Lines come down the axis of a robot's turning mast, and below the drive they must be held still by a saddle clamp, which this part carries between the carriage's two cheeks. From the mast's axis (x right, y rear) and the cheeks' lower ends, the cheeks' rear faces lie at y = 4 with M3 threads at x = ±58, 48 mm up; the bundle is 8 mm thick, and the clamp is 10 mm high with two M3 threads 16 mm apart. A sleeve round the lines turns with the mast and ends 46 mm up, a pulley's 42 mm hub ends at 48 mm, and its belt runs off at 57.5 mm; the mast turns 170 degrees each way and the lines pass on a little of that twist. The air is ISO Class 3, and 300 are needed a year.

A straight bar between the threads would run into pulley and sleeve, so the middle has to lie lower. I drop it by 12 mm, which puts its top edge 4.5 mm under the sleeve. The ends stay at the threads' height, 4 mm below the belt.

The drop lies in the plane of the sheet. The piece is therefore a flat laser cutting from 3 mm 5052 aluminium, with no bend to get wrong. Screwed to the cheeks' rear faces, its front face lies at y = 4. An 8 mm bundle clamped against that face has its centre on the mast's axis, where turning only twists it and does not swing it about.

The bar is 11 mm wide, so it backs the full 10 mm of the clamp and keeps 3.8 mm beside each 3.4 mm hole. It also ties the cheeks together below the drive.

The model, in build123d:

```python
"""Cable bar. Ties the cheeks together, and holds the mast's lines still on the axis, under the reducer.

Drawn lying flat: x = 0 is the mast's axis, y points up from 18 mm below the cheeks' lower ends,
and z points to the front, so the face at z = 3 lies against the cheeks.
"""

from build123d import *

RAIL_X = 93  # its seat
GUIDE_H = 30  # from the rail's seat to the block's face
BAR_T = 3
BAR_W = 11
BAR_Z = 54
BAR_END_Z = 66
BAR_CRANK_X = (22, 45)  # from, to
SADDLE_SCREW_X = 8
CHEEK_T = 10
CHEEK_X = RAIL_X - GUIDE_H
CLEARANCE = {2: 2.4, 2.5: 2.9, 3: 3.4, 4: 4.5, 5: 5.5, 6: 6.6}
UP = (0, 0, 1)
HANGING = (Align.CENTER, Align.CENTER, Align.MAX)
CUT, BOTH = Mode.SUBTRACT, (-1, 1)


def facing(way, *points):
    """Places on a face that looks along way."""
    return [Location(Plane(point, z_dir=way)) for point in points]


def level(z, points, way=UP):
    return facing(way, *[(x, y, z) for x, y in points])


def drill(places, d, depth):
    with Locations(*places):
        Cylinder(d / 2, depth, align=HANGING, mode=CUT)


SADDLE_HOLES = [(side * SADDLE_SCREW_X, 0) for side in BOTH]
BAR_HOLES = [(side * (CHEEK_X - CHEEK_T / 2), BAR_END_Z) for side in BOTH]

(inner, outer), half = BAR_CRANK_X, BAR_W / 2
middle = [(-CHEEK_X, BAR_END_Z), (-outer, BAR_END_Z), (-inner, BAR_Z), (inner, BAR_Z), (outer, BAR_END_Z), (CHEEK_X, BAR_END_Z)]
with BuildPart() as bar:
    with BuildSketch() as plan:
        Polygon(*[(x, y - half) for x, y in middle], *[(x, y + half) for x, y in reversed(middle)], align=None)
        fillet(plan.vertices(), 3)
    extrude(amount=BAR_T)
    drill(level(BAR_T, BAR_HOLES + [(x, BAR_Z) for x, _ in SADDLE_HOLES]), CLEARANCE[3], BAR_T)

result = bar.part
```
